Two piezo drives that move a needle sideways need a bracket on a fixed post. Two brackets are made a year, for clean indoor use.

Datum: the post's edge where its end face meets its front side, at the height of a dowel in the end face. "In" means along the front side, away from the end face.
- Post: 40 mm wide. M4 threads in the end face, 9 and 31 behind the edge, 11 above and below; a 3 mm dowel 20 behind it, standing 5 out.
- Drives: each 62 × 35 mm, on a plane 10 ahead of the front side, centred 20 below and 16 above the datum. They reach from 7 outside the end face to 55 in.
- Each drive takes M4 screws 25 in (12 below its centre) and 14 in (12 above), and 3 mm dowels at the mirrored heights.
- A wall stands 66 in.
- A lead clip takes an M3 screw near the drives.
- Each drive acts with 25 N along its length, 8 ahead of its seat. Give there: under 2 µm.

The drives need a stiff wall square to the post's end, so the part is an L milled from solid 6061 and anodised. A bent sheet would not keep its corner square.

The foot is 8 mm thick and lies on the post's end face. The 10 mm wall lies along the post's front side. These two faces and one dowel locate it; four M4 screws hold it.

The wall is 74 mm high, enough for both drives, and stops 64 mm in, 2 mm clear of the next wall. The drives push 13 mm ahead of its mid-plane. With 50 N in all, bending gives 50 × 64 × 13² / (69,000 × 6,170) = 1.3 µm there, before counting the drives' own stiffness.

The M4 threads go through the full 10 mm. Four dowels are pressed into blind holes. The foot's top edge has the clip's M3 thread.

The part in FreeCAD (millimetres):

```python
"""Fine angle. The brief's datum lies at (-166, -82, 12); +Y is in, -X is ahead and +Z is up."""

import FreeCAD as App
import Part
from FreeCAD import Vector
import math

X, Y, Z = Vector(1, 0, 0), Vector(0, 1, 0), Vector(0, 0, 1)
BOTH = (1, -1)
LEAD_IN = 0.4
PRESS, DOWEL_PLAY = 0.015, 0.02  # a dowel is pressed into a bore so much under its size; a dowel's other hole is so much over
DOWEL_L = {2.5: 6, 3: 10, 5: 14}  # ISO 2338; every dowel lies in blind holes or out of sight
METRIC = {2: (0.4, 2.4, 4.4, 3.8, 1.5), 2.5: (0.45, 2.9, 5, 4.5, 2), 3: (0.5, 3.4, 6, 5.5, 2.5), 4: (0.7, 4.5, 8, 7, 3),
          5: (0.8, 5.5, 10, 8.5, 4), 6: (1, 6.6, 11, 10, 5), 8: (1.25, 9, 15, 13, 6)}


def drilled(at, out, d, depth):
    return [Part.makeCylinder(d / 2, depth, p, -out) for p in at]


def tapped(at, out, m, depth, through=False):
    holes = drilled(at, out, m, depth)
    if not through:
        pitch = METRIC[m][0]
        holes += drilled(at, out, m - pitch, depth + 3 * pitch)
    return holes


def clearance(at, out, m, depth):
    return drilled(at, out, METRIC[m][1], depth)


def dowelled(at, out, d, tight=False):
    """Reamed holes, each for half of a dowel."""
    depth = DOWEL_L[d] / 2 + 1
    bore = d - PRESS if tight else d + DOWEL_PLAY
    lead_ins = [Part.makeCone(bore / 2 + LEAD_IN, bore / 2, LEAD_IN, p, -out) for p in at]
    return drilled(at, out, bore, depth) + lead_ins


BASE_TOP = 46
SPINE_FRONT = -176
SPINE_Y = (-16, 4)
POST_X = (-166, -126)
POST_NEAR = -82
ANGLE_T, ANGLE_BACK, ANGLE_FAR, ANGLE_BOTTOM, ANGLE_R = 8, -112, -18, -28, 6
FLEX_PITCH = 36
STRUT_FREE = 32
KEEL_Y = (SPINE_Y[1] + 1, SPINE_Y[1] + 15)
FLEX_SEAT = Vector(SPINE_FRONT, KEEL_Y[0] - STRUT_FREE, BASE_TOP - FLEX_PITCH)
PIEZOS = [FLEX_SEAT - Z * (s * FLEX_PITCH / 2) for s in BOTH]
CLAMP = Vector(-128, POST_NEAR - ANGLE_T / 2, BASE_TOP)

FLEX_SCREWS = [(-30, 12), (-41, -12)]
FLEX_DOWELS = [(x, -y) for x, y in FLEX_SCREWS]
FLEX_SEAT_HOLES = tapped([p + Vector(0, x, -y) for p in PIEZOS for x, y in FLEX_SCREWS], -X, 4, 10, True)
FLEX_SEAT_DOWELS = dowelled([p + Vector(0, x, -y) for p in PIEZOS for x, y in FLEX_DOWELS], -X, 3, True)
ANGLE_SCREWS = [(x, z) for x in (-157, -135) for z in (1, 23)]
ANGLE_HOLES = clearance([Vector(x, POST_NEAR - ANGLE_T, z) for x, z in ANGLE_SCREWS], -Y, 4, ANGLE_T)
ANGLE_DOWEL_HOLE = dowelled([Vector(sum(POST_X) / 2, POST_NEAR, 12)], Y, 3)
CLAMP_TAPS = tapped([CLAMP], Z, 3, 7)

near = POST_NEAR - ANGLE_T
plan = [(SPINE_FRONT + ANGLE_R, near), (ANGLE_BACK, near), (ANGLE_BACK, POST_NEAR), (POST_X[0], POST_NEAR),
        (POST_X[0], ANGLE_FAR), (SPINE_FRONT, ANGLE_FAR), (SPINE_FRONT, near + ANGLE_R)]
points = [Vector(x, y, ANGLE_BOTTOM) for x, y in plan]
inset = ANGLE_R * (1 - math.sqrt(0.5))
corner = Part.Arc(points[-1], Vector(SPINE_FRONT + inset, near + inset, ANGLE_BOTTOM), points[0]).toShape()
outline = Part.Wire(Part.makePolygon(points).Edges + [corner])

angle = Part.Face(outline).extrude(Z * (BASE_TOP - ANGLE_BOTTOM))
angle = angle.cut(ANGLE_HOLES + FLEX_SEAT_HOLES + CLAMP_TAPS + ANGLE_DOWEL_HOLE + FLEX_SEAT_DOWELS)

result = angle.removeSplitter()
Part.show(result)
```
